Two gearmotors drive a small robot arm from either side. Each needs a hub that joins its shaft to a 3 mm plate, and one hub should serve both. Datum: the plate face that the hub bears on; the shaft comes from the plate's far side.

- Shaft: 8 mm, with a 3 mm key whose top is 5.2 mm from the axis; 11 mm of its straight length lies in the hub.
- Plate: bore 16.5 mm, four M3 threads on a 22 mm circle, at 45° to the key.
- First place: a bearing with a 15 mm bore starts 3.3 mm from the datum and is 4 mm wide. It is fixed in the arm's side, and the hub stops on it.
- Second place: the hub stops on the shaft's collar, 11 mm from the datum.

Peak torque is 3.5 N·m, both ways, without rattle. Room before the plate: 8 mm deep, 16 mm radius. 1,200 a year.

Steps in one turned profile let the same hub do both jobs. A 28 mm flange bears on the plate, a 16.5 mm step centres it and a 15 mm journal carries the bearing. The step is 3.3 mm long, so it stands 0.3 mm proud of the plate and the hub stops on the bearing. The journal ends 11 mm from the flange, where the second hub meets its collar.

The material is 6061-T6, turned and reamed in one chucking so that bore and journal run true. The keyway is broached. At 3.5 N·m the key presses with 3.5 ÷ 0.004 = 875 N on 1.2 × 11 mm, or 66 MPa, which 6061 bears easily. Above the keyway 2.1 mm of journal remains.

The flange is 5.5 mm thick to take an M3 set screw opposite the key, which removes the play. Four plain 3.4 mm holes take the plate's screws.

The part in CadQuery (millimetres):

```python
"""Shoulder hub. z = 0 is the flange's free face; the datum, the plate face that the flange bears on, is at z = 5.5, and z points toward the gearmotor."""

import math
import cadquery as cq


def polar(r, angle, about=(0, 0)):
    return (about[0] + r * math.cos(math.radians(angle)), about[1] + r * math.sin(math.radians(angle)))


def ring(pcd, count, start=0, about=(0, 0)):
    return [polar(pcd / 2, start + 360 * k / count, about) for k in range(count)]


LINK_T = 3
FRAME_T = 4
M1_6 = 1.6
M2 = 2
M3 = 3
M4 = 4
CLEAR = {M1_6: 2, M2: 2.4, M3: 3.4, M4: 4.5}
LEAD = 0.3  # lead-in chamfer
SLIP = 0.02  # a journal is this much under its bore
IDLE_BEARING = (15, 21, 4, 23, 0.8)  # F6702ZZ
SHAFT_D = 8
SHAFT_COLLAR_H = 2.5
KEY_W = 3
KEYWAY_TOP = 5.4
CHEEK_IN = 22
CHEEK_OUT = CHEEK_IN + FRAME_T
HUB_D, HUB_STEP_D, HUB_FLANGE_D, HUB_FLANGE_T, HUB_SET_Z = 15, 16.5, 28, 5.5, 3
HUB_SCREWS = ring(22, 4, 45)
FORE_IN = 9
FORE_OUT = FORE_IN + LINK_T
SIDE_GAP = 0.5
UPPER_IN = FORE_OUT + SIDE_GAP
UPPER_OUT = UPPER_IN + LINK_T
IDLE_IN = UPPER_OUT + IDLE_BEARING[4] - IDLE_BEARING[2]
HUB_L = CHEEK_OUT - SHAFT_COLLAR_H - UPPER_IN + HUB_FLANGE_T
HUB_STEP_L = IDLE_IN - FORE_IN


def shoulder_hub_profile():
    journal, step, rim, shoulder = (HUB_D - SLIP) / 2, (HUB_STEP_D - SLIP) / 2, HUB_FLANGE_D / 2, HUB_FLANGE_T + HUB_STEP_L
    return [(rim, 0), (rim, HUB_FLANGE_T), (step, HUB_FLANGE_T), (step, shoulder), (journal, shoulder), (journal, HUB_L - 0.5), (journal - 0.5, HUB_L)]


keyway = cq.Workplane("XY").box(KEYWAY_TOP, KEY_W, HUB_L, centered=(False, True, False))

# set screw, opposite the key
set_screw = cq.Workplane("YZ", origin=(0, 0, HUB_SET_Z)).circle(M3 / 2).extrude(-HUB_FLANGE_D)

hub = (
    cq.Workplane("XZ")
    .polyline([(0, 0), *shoulder_hub_profile(), (0, HUB_L)])
    .close()
    .revolve(360, (0, 0, 0), (0, 1, 0))
    .faces(">Z")
    .workplane(origin=(0, 0, HUB_L))
    .cskHole(SHAFT_D, SHAFT_D + 2 * LEAD, 90)
    .cut(keyway)
    .faces("<Z")
    .workplane(origin=(0, 0, 0))
    .pushPoints(HUB_SCREWS)
    .hole(CLEAR[M3])
    .cut(set_screw)
)

result = hub
```
